- The front of a tape gun: it carries the pressing roller, blade and wiper, and closes the tape path on the side away from the frame plate.
- Datum: roller axis at the plate's face; x to the back, y up, z away from the plate.
- Plate: 1.52 mm thick, 7.2 mm holes at (0, 0) and (9.8, 26.2), screws of 4.2 mm from behind.
- Tape path: 54 mm clear from the plate.
- Roller: 35 mm across, 53.2 long; tapered bore, 10.2 mm at the plate end and 11.3 at the far end. A gate mark, up to 0.5 mm high, runs at 10 mm radius on its far end.
- Blade and wiper: one on the other, on a face at y = 31.9; two 3.9 mm screws at x = -5.4, 29.5 apart. The wiper's leaf has its back 8.4 mm behind them and needs support for its lowest 8 mm.
- Tape roll: axis at (86.3, 49.7), radius 65.
- Red trim, 1.4 mm thick, let into the outer face.
- Load: 100 N at the roller's middle.
- 100,000 a year; one mould slide.

One ABS moulding can be cheek, bridge, blade shelf and roller post together. It parts at the cheek's inner face, and everything that crosses the tape path tapers by 0.6 degrees toward the plate. The blade's seat, the pockets under it and the pilot holes face upward, so they take the slide.

The post is 11 mm across at the cheek and 9.9 at the plate, which matches the roller's bore with 0.3 mm of play. If it carried the 100 N alone, its plate end would see 2,700 N mm over 91 mm³, or 30 MPa, against about 40 at yield. The second boss and the bridge share that load. Both bosses enter the plate with spigots and are cored from the cheek against sinking.

A ring groove, 0.7 mm deep, lets the roller's gate mark pass. Two ribs behind the screws hold the wiper's heel, so its leaf bends above them. The hood stays 67.2 mm from the roll's axis, 2.2 mm clear. A 1.5 mm recess takes the trim.

The part in FreeCAD (millimetres):

```python
"""Shroud. The origin is the centre of the cheek's round end, at the plate's face; the roller's axis lies at (-0.3, -1.2)."""

import FreeCAD as App
import Part
from FreeCAD import Vector
from math import acos, atan2, cos, degrees, radians, sin, tan

PATH = 54  # clear width for 50 mm tape
DRAFT = 0.6
SLOPE = tan(radians(DRAFT))
EDGE_R = 0.6
ROOT_R = 0.7
PLATE_PILOT, BLADE_PILOT, PILOT_DEPTH = 3.4, 3.2, 18  # at the mouth of a tapered hole
SPIGOT_D, SPIGOT_H = 6.9, 1.3  # each boss enters the plate and takes the shear; its screw swells it tight
CHEEK_R, CHEEK_T, CHEEK_RIM = 16.2, 5, 3
BRIDGE, BRIDGE_R, BRIDGE_FRONT = Vector(11.7, 36.8, 0), 8, 4.6
NOSE, NOSE_R, SHELF_Y = Vector(-17.3, 31.4, 0), 4.7, 30.7
INSERT_CORNER, INSERT_CORNER_R = Vector(-18.4, 32.6, 0), 0.5
CHEEK_FLOOR = 3.5
BRIDGE_WALL = 3
SHELF_FRONT, SHELF_DEPTH, SHELF_WALL, SHELF_BOSS_D = -14, 11.5, 2.4, 8.2
SHROUD_SCREW, FLAP_RIB = Vector(9.5, 25, 0), 1.8
POST = Vector(-0.3, -1.2, 0)  # off centre, so that the roller stands 2 or more proud of cheek and plate on the carton side
POST_D, POST_CORE_D, SHROUD_BOSS_D, SHROUD_BOSS_CORE_D = 11, 6, 9.4, 5  # at their roots
GATE_R = 10
GATE_GROOVE_W, GATE_GROOVE_H = 4, 0.7  # at its floor; the gate's vestige runs free in this ring groove of the cheek
BLADE_X, SCREW_SPAN = -5.7, 29.5
FLAP_BACK = 8.4
FLAP_ROOT = 8


def polar(r, angle):
    return Vector(r * cos(radians(angle)), r * sin(radians(angle)), 0)


def belt(circles, z):
    """The outline at height z of a belt round circles (x, y, radius), listed counter-clockwise."""
    rings = [(Vector(x, y, z), r) for x, y, r in circles]
    following = rings[1:] + rings[:1]
    runs = []
    for (a, ra), (b, rb) in zip(rings, following):
        side = degrees(atan2((b - a).y, (b - a).x) - acos((ra - rb) / (b - a).Length))
        runs.append((side, a + polar(ra, side), b + polar(rb, side)))
    edges = []
    for (centre, r), (side, start, end), (next_side, next_start, _) in zip(following, runs, runs[1:] + runs[:1]):
        middle = centre + polar(r, side + ((next_side - side) % 360) / 2)
        edges.append(Part.LineSegment(start, end).toShape())
        edges.append(Part.Arc(end, middle, next_start).toShape())
    return Part.Wire(edges)


def drafted(outline, height):
    """A solid that goes up, or down if height is negative, from a level outline and narrows by the draft."""
    inset = outline.makeOffset2D(-SLOPE * abs(height), join=2).Wires[0]
    return Part.makeLoft([outline, inset.translated(Vector(0, 0, height))], True, True)


def round_top(solid, radius):
    """Fillets the edges of the highest face"""
    top = max(solid.Faces, key=lambda face: face.CenterOfMass.z)
    return solid.makeFillet(radius, top.Edges)


def taper_pin(d, start, end, at):
    """A round post or core pin along z that narrows by the draft from start to end."""
    length = abs(end - start)
    return Part.makeCone(d / 2, d / 2 - SLOPE * length, length, at + Vector(0, 0, start), Vector(0, 0, end - start))


def spigot(at):
    """The end of a screw boss, which enters the side plate below z = 0"""
    radius = SPIGOT_D / 2
    down = Vector(0, 0, -1)
    shank = Part.makeCylinder(radius, SPIGOT_H - 0.2, at, down)
    tip = Part.makeCone(radius, radius - 0.2, 0.2, at + Vector(0, 0, 0.2 - SPIGOT_H), down)
    return shank.fuse(tip)


def cheek_outline():
    return belt([(0, 0, CHEEK_R), (BRIDGE.x, BRIDGE.y, BRIDGE_R), (NOSE.x, NOSE.y, NOSE_R)], PATH)


def insert_outline():
    return belt(
        [
            (0, 0, CHEEK_R - CHEEK_RIM),
            (BRIDGE.x, BRIDGE.y, BRIDGE_R - CHEEK_RIM),
            (INSERT_CORNER.x, INSERT_CORNER.y, INSERT_CORNER_R),
        ],
        PATH + CHEEK_T,
    )


def flap_ribs():
    """Behind each blade screw, a rib carries the flap's heel and rises behind its leaf"""
    floor, back, wall = SHELF_Y - SHELF_DEPTH + 1, BLADE_X + FLAP_BACK, BRIDGE_FRONT + 1
    ribs = []
    for side in (-1, 1):
        z = PATH / 2 + side * SCREW_SPAN / 2
        for front, top in (
            (BLADE_X + SHELF_BOSS_D / 2 - 1, SHELF_Y),
            (back - SLOPE * (SHELF_Y - floor), SHELF_Y + FLAP_ROOT),
        ):
            inset = SLOPE * (top - floor)
            near, far = z - FLAP_RIB / 2, z + FLAP_RIB / 2
            ribs.append(
                Part.makeWedge(front, floor, near, near + inset, front + inset, wall, top, far, far - inset, wall - inset)
            )
    return ribs[0].multiFuse(ribs[1:])


def shelf_cut(reach=20):
    """The blade's seat, and the pockets and pilot holes under it"""
    screws = [Vector(0, side * SCREW_SPAN / 2, 0) for side in (-1, 1)]
    front, back = SHELF_FRONT - 1, BRIDGE_FRONT
    spread = SLOPE * reach
    seat = Part.makeWedge(
        front, SHELF_Y, 0, -spread, front - spread, back, SHELF_Y + reach, PATH, PATH + spread, back + spread
    )
    # the pockets are drawn with the blade's seat level at z = 0, then turned to face +y
    left = SHELF_FRONT + SHELF_WALL + ROOT_R - BLADE_X
    right = BRIDGE_FRONT - ROOT_R - BLADE_X
    half = PATH / 2 - SHELF_WALL - ROOT_R
    corners = [(left, -half), (right, -half), (right, half), (left, half)]
    pocket = belt([(x, y, ROOT_R) for x, y in corners], 0)
    cut = drafted(pocket, SHELF_WALL - SHELF_DEPTH)
    for at in screws:
        cut = cut.cut(taper_pin(SHELF_BOSS_D, -SHELF_DEPTH, 0, at))
        cut = cut.fuse(taper_pin(BLADE_PILOT, 1, -SHELF_DEPTH - 0.5, at))
    cut = cut.rotated(Vector(0, 0, 0), Vector(1, 0, 0), -90).translated(Vector(BLADE_X, SHELF_Y, PATH / 2))
    return seat.fuse(cut)


def gate_groove():
    """A ring with sloped flanks in the cheek's inner face, behind the roller's end"""
    inner, outer, depth = GATE_R - GATE_GROOVE_W / 2, GATE_R + GATE_GROOVE_W / 2, GATE_GROOVE_H
    base = POST + Vector(0, 0, PATH)
    ring = Part.makeCone(outer + depth, outer, depth, base).cut(Part.makeCone(inner - depth, inner, depth, base))
    return round_top(ring, ROOT_R)


shelf_bottom, wall = SHELF_Y - SHELF_DEPTH, BRIDGE_FRONT + BRIDGE_WALL
lip = BRIDGE.x + BRIDGE_R - BRIDGE_WALL
hood_inside = Part.Arc(
    Vector(wall, BRIDGE.y, 0),
    Vector((wall + lip) / 2, BRIDGE.y + (lip - wall) / 2, 0),
    Vector(lip, BRIDGE.y, 0),
)
hood_edge = Part.LineSegment(Vector(lip, BRIDGE.y, 0), Vector(BRIDGE.x + BRIDGE_R, BRIDGE.y, 0))
hood_outside = Part.Arc(
    Vector(BRIDGE.x + BRIDGE_R, BRIDGE.y, 0),
    Vector(BRIDGE.x, BRIDGE.y + BRIDGE_R, 0),
    Vector(BRIDGE.x - BRIDGE_R, BRIDGE.y, 0),
)
shelf = Part.makePolygon(
    [
        Vector(BRIDGE.x - BRIDGE_R, BRIDGE.y, 0),
        Vector(BRIDGE.x - BRIDGE_R, SHELF_Y + 1, 0),
        Vector(SHELF_FRONT, SHELF_Y + 1, 0),
        Vector(SHELF_FRONT, shelf_bottom, 0),
        Vector(wall, shelf_bottom, 0),
        Vector(wall, BRIDGE.y, 0),
    ]
)
# hood, front wall and shelf
bridge = Part.Wire([hood_inside.toShape(), hood_edge.toShape(), hood_outside.toShape()] + shelf.Edges)

shroud = round_top(drafted(cheek_outline(), CHEEK_T), EDGE_R)
shroud = (
    shroud.fuse(drafted(bridge, -PATH).translated(Vector(0, 0, PATH)))
    .fuse(taper_pin(SHROUD_BOSS_D, PATH, 0, SHROUD_SCREW))
    .fuse(taper_pin(POST_D, PATH, 0, POST))
    .cut(shelf_cut())
    .cut(gate_groove())
    .fuse(flap_ribs())
    .cut(drafted(insert_outline(), CHEEK_FLOOR - CHEEK_T))
)
for at, d in ((POST, POST_CORE_D), (SHROUD_SCREW, SHROUD_BOSS_CORE_D)):  # cored from the cheek
    shroud = (
        shroud.fuse(spigot(at))
        .cut(taper_pin(d, PATH + CHEEK_FLOOR, PILOT_DEPTH + 2, at))
        .cut(taper_pin(PLATE_PILOT, -SPIGOT_H, PILOT_DEPTH, at))
    )

result = shroud.removeSplitter()
Part.show(result)
```
